We stack these laminations 14 mm high to make the stator core of a 100 W servo motor. At 20,000 motors a year and 28 sheets each, that is 560,000 sheets.

- Rotor: 27 mm across, eight magnet poles, up to 5,000 rpm; air-gap field about 0.9 T.
- Frame: aluminium, bored to 54 mm and shrunk on hot. It must stay tight at nominal size when everything is 90 K above room temperature. A round keyway, 2.4 mm across, is centred on the bore's edge at 255°.
- Winding: twelve coils centred at 0°, 30° and so on, each of 150 turns of wire 0.3 mm over its enamel, laid from the bore by a needle 1 mm thick. Paper 0.25 mm thick lines the slots.
- End insulators: three 1.4 mm pegs on a 51 mm circle from 90°.

Peak torque on the core is 0.955 N·m.

More than half a million a year means a progressive die, in 0.5 mm M400-50A electrical steel.

The bore is 27.8 mm, for a 0.4 mm air gap. Each tooth then gathers flux from 7.3 mm of bore, and 4.2 mm of width carries it at about 0.9 × 7.3/4.2 = 1.6 T. Shoes spread the tooth tips. The slots stay open by 1.8 mm, so the needle still passes once paper lines their edges. Inside each slot the four corners beside the teeth have 0.25 mm radii; the shallow one in the middle of the floor, at 150°, stays sharp.

The outside is 54.09 mm. Over 90 K the aluminium outgrows the steel by about 0.06 mm, which leaves 0.03 mm of grip at nominal size. At the tolerance limits that grip can vanish, so a half-round key, 2 mm across, also stops the core from turning. It sets the core's angle in the frame too.

Three 1.5 mm holes align the sheets on pins while they are bonded, and take the insulators' pegs afterwards.

The part in build123d (millimetres):

```python
"""Stator sheet."""

from math import cos, radians, sin, tan
from build123d import *

STATOR_SEAT_D = 54
KEY_D = 2
KEY_ANGLE = 255
TEETH = 12
SHEET_T = 0.5
YOKE_D = 54.09  # still tight when frame and sheets are both 90 K warmer
STATOR_BORE, TOOTH_W, SHOE_R, YOKE_R, SLOT_OPENING = 27.8, 4.2, 14.9, 23.5, 1.8
PUNCH_R = 0.25
STACKING_PCD = 51
STACKING_HOLE = 1.5


def slope(angle):
    return tan(radians(angle))


def polar(r, angle):
    return r * cos(radians(angle)), r * sin(radians(angle))


def circle_of(pcd, count, start):
    return [polar(pcd / 2, start + k * 360 / count) for k in range(count)]


SLOT_ANGLE = 180 / TEETH
STACKING_HOLES = circle_of(STACKING_PCD, 3, 90)
KEY = polar(STATOR_SEAT_D / 2, KEY_ANGLE)


def half_pitch(x, gap=0.0):
    """How far from a tooth's centre line, at x along it, a gap in the middle of the slot begins."""
    return x * slope(SLOT_ANGLE) - gap / 2 / cos(radians(SLOT_ANGLE))


def slot_corners(inset=0.0):
    """One side of a slot that lies along +X: from the opening along the shoe, the tooth and the yoke to the middle."""
    shoe, yoke, flank = SHOE_R + inset, YOKE_R - inset, TOOTH_W / 2 + inset
    corners = [(shoe, half_pitch(shoe, SLOT_OPENING)), (shoe, flank), (yoke, flank), (yoke, half_pitch(yoke))]
    return [tuple(Vector(corner).rotate(Axis.Z, -SLOT_ANGLE))[:2] for corner in corners]


def slot_outline(inset=0.0):
    """A slot along +X with its opening into the bore; with an inset, the room inside its liner."""
    side = [(STATOR_BORE / 2 - 1, -SLOT_OPENING / 2), *slot_corners(inset)]
    with BuildSketch() as sketch:
        Polygon(*side, *[(x, -y) for x, y in side[-2::-1]], align=None)
        if not inset:
            fillet(sketch.vertices().filter_by(lambda v: abs(v.Y) > SLOT_OPENING), PUNCH_R)
    return sketch.sketch


def toothed_ring(d):
    """Yoke and twelve teeth with shoes."""
    slot = slot_outline()
    with BuildSketch() as sketch:
        Circle(d / 2)
        Circle(STATOR_BORE / 2, mode=Mode.SUBTRACT)
        with PolarLocations(0, TEETH, SLOT_ANGLE):
            add(slot, mode=Mode.SUBTRACT)
    return sketch.sketch


with BuildPart() as part:
    with BuildSketch():
        add(toothed_ring(YOKE_D))
        with Locations(KEY):
            Circle(KEY_D / 2)
        with Locations(*STACKING_HOLES):
            Circle(STACKING_HOLE / 2, mode=Mode.SUBTRACT)
    extrude(amount=SHEET_T)

result = part.part
```
